Inside the side of a robot's wrist, two parallel shafts 72 mm apart must turn at equal speed in opposite directions. Both carry the same gear, so 800 are needed a year. Take the outer face of the shaft's last bearing as datum. The 16 mm shaft ends 21 mm out, with an M6 centre thread and a key 5 mm wide from 2 to 18 mm, its top 10 mm from the axis. The gear must press on the bearing's inner ring, which is 27 mm across, through a 30 mm opening, because its end screw also preloads the bearings. The pocket round each shaft has a radius of 41.5 mm, its floor at 7 mm and its cover at 33.8 mm. Torque peaks at 9.5 N·m and speed at about 3,850 rpm, in grease.

Equal speeds at 72 mm centres give 48 teeth of module 1.5 on both shafts, so one part serves twice. The 75 mm tip circle leaves 4 mm to the pocket's wall.

A 26 mm hub passes the 30 mm opening and bears on the inner ring alone. It holds the teeth 10 mm out, 3 mm clear of the floor. The bore ends at 22 mm, 1 mm past the shaft, so the end screw's washer pushes the gear against the bearing and sets the preload. A shallow 24 mm recess takes this washer.

The tooth force is 9.5 / 0.036 = 264 N over a 14 mm face, which is light; at 14.5 m/s on the pitch circle, wear matters more. The gear is 16MnCr5, hobbed, case-hardened and polished, with a ground bore. Each gear is cut 0.12 mm thin to absorb growth in hardening, and the pair can close by 0.33 mm before it binds.

The part in CadQuery (millimetres):

```python
"""Cheek gear."""

import math
import cadquery as cq

LEAD_IN = 0.5
KEYS = {16: (5, 5, 16, 3)}  # width, height, length, sunk: DIN 6885 A, by shaft
CHEEK_GEAR = (1.5, 48, 10, 24, 0, 0.12)  # module, teeth, start, end, shift, backlash; start, end: the teeth along the piece's z
CHEEK_GEAR_STEPS = (0, [(26, 10), (75, 24)], [(16, 22), (24, 24)])  # start, outside, inside


def polar(radius, angle):
    return radius * math.cos(math.radians(angle)), radius * math.sin(math.radians(angle))


def turned(steps):
    """Revolves the stepped piece about z, with its outer corners chamfered."""
    start, [(hub, shoulder), (rim, end)], [(bore, seat), (recess, _)] = steps
    outside = [
        (hub / 2 - LEAD_IN, start),
        (hub / 2, start + LEAD_IN),
        (hub / 2, shoulder),
        (rim / 2 - LEAD_IN, shoulder),
        (rim / 2, shoulder + LEAD_IN),
        (rim / 2, end - LEAD_IN),
        (rim / 2 - LEAD_IN, end),
    ]
    inside = [
        (bore / 2 + LEAD_IN, start),
        (bore / 2, start + LEAD_IN),
        (bore / 2, seat - LEAD_IN),
        (bore / 2 + LEAD_IN, seat),
        (recess / 2, seat),
        (recess / 2, end - LEAD_IN),
        (recess / 2 + LEAD_IN, end),
    ]
    return cq.Workplane("XZ").polyline(outside + inside[::-1]).close().revolve(360, (0, 0), (0, 1))


def half_tooth(radius, module, teeth, shift, backlash):
    """Half the angle, in degrees, that a 20 degree involute tooth takes up at a radius."""
    pressure, pitch_radius = math.radians(20), module * teeth / 2
    roll = math.acos(min(1, pitch_radius * math.cos(pressure) / radius))
    thickness = module * (math.pi / 2 + 2 * shift * math.tan(pressure)) - backlash
    return math.degrees(thickness / 2 / pitch_radius + math.tan(pressure) - pressure - math.tan(roll) + roll)


def flank(gear, low, high, count=5):
    """(radius, half angle) up a flank, from low to high modules about the pitch circle."""
    module, teeth, _, _, shift, backlash = gear
    radii = [module * (teeth / 2 + shift + low + (high - low) * k / (count - 1)) for k in range(count)]
    return [(r, half_tooth(r, module, teeth, shift, backlash)) for r in radii]


def hobbed(gear):
    """The gaps of a spur gear; a tooth stands on +x."""
    module, teeth, start, end, _, _ = gear
    sides = [
        [polar(r, side * (180 / teeth - half)) for r, half in flank(gear, -1.25, 1.05, 7)]
        for side in (1, -1)
    ]
    gap = (
        cq.Workplane("XY", origin=(0, 0, start))
        .moveTo(*sides[0][0])
        .spline(sides[0][1:], includeCurrent=True)
        .lineTo(sides[0][-1][0] + module, 0)
        .lineTo(*sides[1][-1])
        .spline(sides[1][-2::-1], includeCurrent=True)
        .close()
        .extrude(end - start)
        .val()
    )
    return (
        cq.Workplane("XY")
        .polarArray(0, 180 / teeth, 360, teeth)
        .eachpoint(lambda location: gap.moved(location))
    )


def broached_keyway(steps):
    """On +x, through the first bore."""
    start, _, inside = steps
    bore, end = inside[0]
    width, height, _, sunk = KEYS[bore]
    reach = bore / 2 + height - sunk + 0.3
    return cq.Workplane("XY", origin=(0, 0, start)).box(
        reach, width, end - start, centered=(False, True, False)
    )


result = (
    turned(CHEEK_GEAR_STEPS)
    .cut(broached_keyway(CHEEK_GEAR_STEPS))
    .cut(hobbed(CHEEK_GEAR))
)
```
